Two small joints in a needle robot should share one joining piece, 0.2 mm thick.

Joint one: a needle's base on a polypropylene film. The base is 5 mm across with a 0.3 mm chamfer, so its flat is 4.4 mm. A pin 1.0 mm in diameter stands out of its centre and passes through the joint into a 1.2 mm hole in the film. If the needle's tip is blocked, the drive puts 0.37 mN·m of tilting torque through this joint.

Joint two: a plastic spacer, 6 mm across, on the end of a steel rod. The rod is 6 mm in diameter with a 0.3 mm chamfer. Magnets land on the spacer, and the rod can reach 73 °C.

The film must stay flat, and the pieces are too small for screws. Ten a year cover both joints in five robots.

Both joints are flat and lightly loaded, so a disc of double-sided polyester tape does for each. It needs no curing and adds no stress to the film. Its adhesive must be a tackified acrylic, rated for polypropylene and for at least 73 °C: plain acrylics grip polypropylene poorly, and many rubber adhesives soften on a rod that warm.

The disc is 5 mm across. That covers the needle base's whole flat, and it stays inside the rod's 5.4 mm flat, so no edge hangs over the chamfer. On the 4.4 mm flat the section modulus is π × 4.4³/32 = 8.4 mm³, and 0.37 N·mm gives about 0.044 MPa at the edge, a low stress for such tape.

A 1.2 mm hole in the middle clears the 1.0 mm pin by 0.1 mm a side and matches the hole in the film. The rod joint doesn't need the hole, but it does no harm there, and one shape serves both. The discs are cut on their liners.

The model, in build123d:

```python
"""Tape dot. Goes under the spacer and under the needle's base."""

from build123d import *

ON_END = (Align.CENTER, Align.CENTER, Align.MIN)
PILOT_HOLE_D = 1.2
TAPE_T = 0.2
CHUCK_D = 5

with BuildPart() as dot:
    Cylinder(CHUCK_D / 2, TAPE_T, align=ON_END)
    Hole(PILOT_HOLE_D / 2)

result = dot.part
```
